At the right end of a tiller's frame, one upright part carries the rotor's idle bearing hub, a skid, a parking leg and the tailgate's hinge rod. Measured from the rotor axis, it meets the flat outside of a frame angle 182 to 257 mm up. The hub has a 136 mm neck, a 184 mm flange and six M10 screws on a 162 mm circle, put in from outside. M12 bolts for the skid sit 165 mm ahead and 7 up, and 162 behind and 4 down. The leg's M12 pivot is 233 ahead and 157 up, its 10 mm locking pin 183 ahead and 134 up, and the 16 mm hinge rod 225 behind and 167 up. The rotor pushes with up to 6.1 kN, and the skid with 4.5 kN upward, 32.5 mm outside the outer face. Soil runs along the inside; 400 a year.

All the interfaces lie in one upright plane, so a single flat plate can carry them. I use 10 mm mild steel S235, laser-cut and welded to the angle.

The skid's load acts 37.5 mm from the plate's middle and bends it with 169 N·m. If the rear bolt takes it all, the plate behind the hub opening carries it, where about 95 mm of width is left beside the bolt holes. That gives roughly 107 MPa, so stiffness and thread length set the thickness, not strength. The six hub screws are tapped into the plate, with 10 mm of M10 thread, so they need no nuts in the soil inside.

The outline wraps round the fixings: 102 mm radius at the hub, 24 mm at the rear skid bolt and 28 mm at the hinge, with an ear forward for the leg and its pin. The plain holes are all wider than the plate is thick, so the laser cuts them; the tapped ones are drilled.

The part in CadQuery (millimetres):

```python
"""End plate. Carries the idle hub, the skid, the stand and the hinge rod on the right.

x runs to the rear and y up from the top front corner of the frame, z inward from the plate's outer face.
The rotor axis, from which the brief measures, is at ROTOR.
"""

from math import acos, atan2, cos, degrees, dist, radians, sin
import cadquery as cq


def polar(radius, angle, about=(0, 0)):
    return about[0] + radius * cos(radians(angle)), about[1] + radius * sin(radians(angle))


def heading(a, b):
    return degrees(atan2(b[1] - a[1], b[0] - a[0]))


def ring(circle, count, start=0, about=(0, 0)):
    return [polar(circle / 2, start + k * 360 / count, about) for k in range(count)]


CLEAR = {6: 6.6, 8: 9, 10: 11, 12: 13, 16: 17, 22: 22.5}
PLATE = 10
ROTOR = (278, -257)
HUB_SPIGOT = 136
HUB_BOLTS = ring(162, 6)
SKID_PIVOT = (113, -250)
STRAP_R = 327
STRAP_AT = -2
STRAP_BOLT = polar(STRAP_R, STRAP_AT, SKID_PIVOT)
STAND_PIVOT = (45, -100)
STAND_W = 40
LOCK_R, LOCK_AT, LOCK_LOBE = 55, -25, 16
STAND_LOCK = polar(LOCK_R, LOCK_AT, STAND_PIVOT)
HINGE = (503, -90)
ROD_HOLE = 16.5


def rounded(*circles):
    """The outline round circles (x, y, r) that are listed anticlockwise."""
    pairs = list(zip(circles, circles[1:] + circles[:1]))
    normals = [heading(a, b) - degrees(acos((a[2] - b[2]) / dist(a[:2], b[:2]))) for a, b in pairs]
    first = circles[0]
    outline = cq.Workplane("XY").moveTo(*polar(first[2], normals[-1], first))
    for (a, b), before, after in zip(pairs, normals[-1:] + normals, normals):
        middle = before + (after - before) % 360 / 2
        outline = (
            outline
            .threePointArc(polar(a[2], middle, a), polar(a[2], after, a))
            .lineTo(*polar(b[2], after, b))
        )
    return outline.close()


plate = rounded((45, -18, 10), (100, -264, 8), (*ROTOR, 102), (*STRAP_BOLT, 24), (*HINGE, 28), (522, -18, 10))
stand_lobe = rounded((*STAND_PIVOT, STAND_W / 2), (*STAND_LOCK, 2 * LOCK_LOBE))

result = (
    plate.extrude(PLATE)
    .union(stand_lobe.extrude(PLATE))
    .pushPoints([ROTOR]).circle((HUB_SPIGOT + 0.5) / 2).cutThruAll()
    .pushPoints([(ROTOR[0] + y, ROTOR[1] + h) for y, h in HUB_BOLTS]).circle(10 / 2).cutThruAll()
    .pushPoints([SKID_PIVOT, STRAP_BOLT, STAND_PIVOT]).circle(CLEAR[12] / 2).cutThruAll()
    .pushPoints([STAND_LOCK]).circle(CLEAR[10] / 2).cutThruAll()
    .pushPoints([HINGE]).circle(ROD_HOLE / 2).cutThruAll()
)
```
